Grippers from many makers bolt to a robot's last axis. This part adapts the last reducer to the standard tool face. The reducer's output face is z = 0.

- Tool side: ISO 9409-1-100-6-M8, its face at z = 12. That means a Ø125 rim, a Ø63 recess, six M8 on Ø100 and one Ø8 dowel hole on the same circle.
- Reducer side: a Ø90 output rim to centre on, twelve M6 threads on Ø78, and a Ø6 locating pin on that circle.
- The reducer's fixed case, Ø114, ends at z = −4 and must not be touched.
- A grease plug in the middle of the output must stay within reach when the tool is off.
- Load: 980 N centred 200 mm out, and 590 N·m about the axis at peak.
- Tools are changed often; 2,000 a year.

Repeated tool changes wear threads and pilots, so this is C45 steel, turned from bar and blackened.

The back has a Ø90 recess, 2 mm deep, that centres on the output rim. Its skirt ends 2 mm short of the fixed case. A Ø40 bore leaves the grease plug open, and the tool's Ø63 recess is 6 mm deep.

Twelve M6 screws stand in 7 mm counterbores, so their heads lie 1 mm under the tool face with 5 mm of steel beneath. At 12 kN each they hold 12 × 12,000 × 0.15 × 0.039 = 842 N·m by friction, against 590.

The M6 circle is turned so that each tool thread falls midway between two counterbores, which leaves 6.4 mm of steel between them. The M8 threads go 12 mm deep into the 14 mm rim, and their 6.8 mm tapping drill goes through. The pin's hole goes right through as well.

M8 threads right through the rim would be a hazard. The fixed case lies right behind them, and a tool screw that reaches 16 mm in would strike it, which can jam the axis and leave the tool loose. So the threads end at 12 mm, cut with a bottoming tap, as a long taper would open the last 2 mm too. A longer screw binds there, 4 mm short of the case. It still doesn't clamp the tool: its head stands off, and the tool is loose. Tool screws may reach in 12 mm at most, and the robot's manual must give that limit.

CAD program (CadQuery, mm):

```python
"""Tool flange. z counts from the wrist's centre: the reducer's output face, the brief's z = 0, lies at z = 163 here, and the tool face at z = 175."""

import cadquery as cq

WRIST_L = 175
TAP_DRILL = {8: 6.8}
CLEAR = {6: 6.6}
LEAD_IN = 0.5  # at 45 degrees on every edge
J6_CARRIER = 163
CARRIER_CIRCLE, CARRIER_COUNT, CARRIER_SEAT = 78, 12, WRIST_L - 7  # seat: where the screws' heads bear
CARRIER_DOWEL = 6
TOOL_CIRCLE, TOOL_COUNT, TOOL_PILOT, TOOL_DOWEL = 100, 6, 63, 8  # ISO 9409-1-100-6-M8

START = J6_CARRIER - 2
STEP = WRIST_L - 6  # floor of the tool's pilot bore
TOP = (0, 0, WRIST_L)

# half section, (radius, height)
outline = [
    (125 / 2 - LEAD_IN, START),
    (125 / 2, START + LEAD_IN),
    (125 / 2, WRIST_L - LEAD_IN),
    (125 / 2 - LEAD_IN, WRIST_L),
    (TOOL_PILOT / 2 + LEAD_IN, WRIST_L),
    (TOOL_PILOT / 2, WRIST_L - LEAD_IN),
    (TOOL_PILOT / 2, STEP),
    (40 / 2 + LEAD_IN, STEP),
    (40 / 2, STEP - LEAD_IN),
    (40 / 2, J6_CARRIER + LEAD_IN),
    (40 / 2 + LEAD_IN, J6_CARRIER),
    (90 / 2, J6_CARRIER),
    (90 / 2, START + LEAD_IN),
    (90 / 2 + LEAD_IN, START),
]
flange = cq.Workplane("XZ").polyline(outline).close().revolve(360, (0, 0, 0), (0, 1, 0))

# carrier screws, with their counterbores
flange = (
    flange.faces(">Z").workplane(origin=TOP)
    .polarArray(CARRIER_CIRCLE / 2, 180 / CARRIER_COUNT, 360, CARRIER_COUNT)
    .cboreHole(CLEAR[6], 11, WRIST_L - CARRIER_SEAT)
)

# tool screws
# only the tapping drill goes through, so that a long screw binds short of the reducer's case
flange = (
    flange.faces(">Z").workplane(origin=TOP)
    .polarArray(TOOL_CIRCLE / 2, 180 / TOOL_COUNT, 360, TOOL_COUNT)
    .cboreHole(TAP_DRILL[8], 8, 12)
)

# tool dowel: reamed 8 deep, drilled 1 deeper
flange = (
    flange.faces(">Z").workplane(origin=TOP)
    .pushPoints([(TOOL_CIRCLE / 2, 0)])
    .cboreHole(TOOL_DOWEL - 0.2, TOOL_DOWEL, 8, 9)
)

# carrier dowel
flange = (
    flange.faces(">Z").workplane(origin=TOP)
    .pushPoints([(-CARRIER_CIRCLE / 2, 0)])
    .hole(CARRIER_DOWEL, WRIST_L - J6_CARRIER + 1)
)

result = flange
```
